Gear motors stand over the lids of resin tanks, four posts under each. Heights are from the lid's top, positions from the stirrer's axis.

- Posts stand at x = 18.75 and -54.75, y = ±36.75.
- From below, an M6 x 20 screw comes through the lid and reaches 9 mm into the post. From above, an M6 x 90 through the gearhead reaches 12 mm in.
- On the axis, a bearing hub has a flange 65 mm across on the lid, and a coupling sleeve rises to 74. The gearhead's pilot hangs 3 mm below its face and must clear the sleeve.
- Motor: 4.6 kg, up to 20 N m.
- Resin drips and solvent wipes.
- 960 a year.

The hub's flange limits the thickness. A post's axis is √(18.75² + 36.75²) = 41.3 mm from the stirrer's, and the flange takes 32.5 of that, so a post can be at most 17.5 mm across. I use 16 mm round bar, which leaves 0.8 mm.

The sleeve sets the height: 74, plus 3 for the pilot, plus 3 clear, makes 80 mm. Both ends are tapped M6, 14 mm deep, which takes the longer screw's 12 mm with 2 to spare. The ends are alike, so a post can't go in upside down.

The motor's torque pushes each post sideways with about 20 / (4 × 0.052) = 96 N. Held at both ends, it bends with 96 × 40 = 3.8 N m, or 10 MPa at the tapped ends. 304 stands up to resin and solvent without a coating. The work is facing, a 0.5 mm chamfer and two threads per post, which suits a bar lathe at 960 a year.

The part in CadQuery (millimetres):

```python
"""Stirrer post, drawn about its own axis, not the stirrer's; z = 0 is the lid's top."""

import cadquery as cq

PITCH = {3: 0.5, 4: 0.7, 5: 0.8, 6: 1, 8: 1.25, 10: 1.5, 16: 2}
POST_H = 80
POST_THREAD = 14


def tap(d, depth):
    """Blind tapped holes: the thread, and the core hole three pitches deeper."""
    pitch = PITCH[d]
    core = cq.Workplane("XY").circle(round(d - pitch, 1) / 2).extrude(depth + 3 * pitch)
    return cq.Workplane("XY").circle(d / 2).extrude(depth).union(core)


# A closed profile of (diameter, z), turned about z.
profile = [(0, 0), (15, 0), (16, 0.5), (16, POST_H - 0.5), (15, POST_H), (0, POST_H)]
thread = tap(6, POST_THREAD)

post = (
    cq.Workplane("XZ")
    .polyline([(d / 2, z) for d, z in profile])
    .close()
    .revolve(360, (0, 0, 0), (0, 1, 0))
    .cut(thread)
    .cut(thread.mirror("XY").translate((0, 0, POST_H)))
)

result = post
```
